Each side of a prosthetic knee shows a round hole, 25.8 mm across, in its soft cover, and a cap must fill it and hide the end of the knee axle; with two a knee, that makes 3,000 a year. Taking the axle's centre as datum, the hole's centre lies 4.4 mm toward the kneecap and 1.5 mm up, mirrored on the other side; the axle ends in a flange 13.4 mm across that stands 2.0 mm above the plane on which the cap starts, and in its middle is a screw with a 3 mm hexagon socket, 2.2 deep. The cap carries no load but knocks and rain, and service must be able to take it off.

Left and right are mirror images, which would normally mean two moulds. Here one PC-ABS moulding serves both: its underside has two overlapping pockets, 4.3 mm to either side of its line of symmetry, and the one that is needed depends on the side.

Each pocket is 13.6 mm wide and 2 deep, to clear the axle's flange. In its middle stands a 2.9 mm peg that enters the screw's socket and places the cap in the cover's hole. The cap is glued to the screw with a sealant that can be cut.

The disc is 25 mm across, 0.4 clear of the cover all round, and 3 thick, which leaves 1 mm over the pockets and about 1 mm of rim beside them. With the pockets alone, the cap would be up to 2.4 mm thick over them, under the raised rings, 3 to 4.4 elsewhere, and 4.2 at the pegs from tip to face; next to walls of 1 mm such lumps leave sink marks in the visible face. So it is hollowed from below in three steps: to 1.5 mm under the disc, 1.7 under the wide ring and 1.9 under the narrow one, which falls to 1 in the middle of the dimple. A 1.3 mm hole up the middle of each peg ends 1.5 below the face. The deepest hollow takes away part of the pockets' ceiling, but the axle's flange still bears on it along two thirds of its edge, so the cap sits level. Two raised rings and a dimple finish the outside. The outer walls have 2° of draft.

CAD program (build123d, mm):

```python
"""Axis cap. The origin is the middle of the raised rings, on the plane where the cap starts; z points outward, and x runs along the line of symmetry.
The axle's centre lies at x = 1.8, and at y = 4.3 on the left side of the knee or -4.3 on the right."""

import math
from build123d import *

def tan(degrees):
    return math.tan(math.radians(degrees))


def steps(z, *parts):
    """A turned outline (diameter, z), upward from z. A part is diameter, length, and its lower and upper chamfer (negative in a bore)."""
    points = []
    for d, length, low, high in ((*part, 0, 0)[:4] for part in parts):
        points += [(d - 2 * low, z), (d, z + abs(low)), (d, z + length - abs(high)), (d - 2 * high, z + length)]
        z += length
    return [p for p, q in zip(points, [(-1, 0), *points]) if math.dist(p, q) > 1e-6]


KNEE_X, KNEE_Z = 7, 249  # the axle's centre in the whole knee, where x points to the calf and z up
CHEEK_OUT = 30
PIVOT_SEAT = 27.4
CAP_X, CAP_Z = 5, 253.2  # the middle of its rings in the whole knee, so that the disc hides the axle's flange
CAP_Y, CAP_D, CAP_OFFSET, CAP_ANGLE = 30.9, 25, 3.6, 48  # the disc lies ahead of the rings and below them
CAP_STEPS = [(CAP_D, 3), (17.4, 3.7), (12, 4.4)]  # diameter, height
CAP_DIMPLES = [(8, 4), (3, 3.5)]
CUP_L = 9.8
CUP_PROUD = 0.4
CUP_FLANGE = 13.4
CUP_HEAD = 2.5
KNEE_CUP, PIVOT_CUP = (seat + CUP_PROUD + CUP_HEAD - CUP_L for seat in (CHEEK_OUT, PIVOT_SEAT))  # KNEE_CUP + CUP_L is the y of the flange's outer face; PIVOT_CUP is not used here
DRAFT = 1
UP = (Align.CENTER, Align.CENTER, Align.MIN)


def side(y=0):
    """The plane of side outlines (x, z), at y; its normal is -y."""
    return Plane.XZ.offset(-y)


def shape(points, rounds=None):
    """A sketch through the corners; rounds gives the radius at some of them."""
    with BuildSketch() as sketch:
        with BuildLine():
            Polyline(*points, close=True)
        make_face()
        for corner, radius in (rounds or {}).items():
            fillet(sketch.vertices().sort_by_distance((*corner, 0))[0], radius)
    return sketch.sketch


def half_section(outer, bore=None):
    """The sketch that a turned outline is revolved from."""
    inner = bore or [(0, z) for d, z in (outer[0], outer[-1]) if d]
    return side() * shape([(d / 2, z) for d, z in outer + inner[::-1]])


def facing(x, y, z):
    """A place on the left or right side, with its z pointing outward."""
    return Location((x, y, z), (-90 if y > 0 else 90, 0, 0))


CAPS_AT = [facing(CAP_X, way * CAP_Y, CAP_Z) * Rot(0, 0, 180 - way * CAP_ANGLE) for way in (-1, 1)]

head = KNEE_CUP + CUP_L - CAP_Y
axles = [tuple((at.inverse() * Pos(KNEE_X, 0, KNEE_Z)).position)[:2] for at in CAPS_AT]
hollows = [(22, 1.5), (15.4, head), (11, 2.5)]  # under the disc and under each ring: diameter, depth
with BuildPart() as cap:
    for k, (d, height) in enumerate(CAP_STEPS):
        with Locations((0 if k else CAP_OFFSET, 0, 0)):
            Cone(d / 2, d / 2 - height * tan(2 * DRAFT), height, align=UP)
        fillet(cap.faces().sort_by(Axis.Z)[-1].edges(), 0.7)
    for d, floor in CAP_DIMPLES:
        with Locations((0, 0, floor)):
            Cone(d / 2 - 0.5, d / 2 + 0.5, 1, align=UP, mode=Mode.SUBTRACT)
    # Hollowed from below, so that no lump leaves a sink mark in the face
    for k, (d, depth) in enumerate(hollows):
        with Locations((0 if k else CAP_OFFSET, 0, 0)):
            Cylinder(d / 2, depth, align=UP, mode=Mode.SUBTRACT)
    # Room for the axle's flange, and a peg that centres in the screw's socket: one of each for the left side and for the right
    with Locations(*axles):
        Cylinder(CUP_FLANGE / 2 + 0.1, head, align=UP, mode=Mode.SUBTRACT)
    for x, y in axles:
        revolve(Pos(x, y) * half_section(steps(head - 1.8, (2.9, 2.8, 0.4))), Axis((x, y, 0), (0, 0, 1)))  # its root reaches up past the deepest hollow
    # The hole up each peg ends 1.5 below the face
    with Locations(*axles):
        Cylinder(1.3 / 2, CAP_STEPS[-1][1] - 1.5, align=UP, mode=Mode.SUBTRACT)

result = cap.part
```
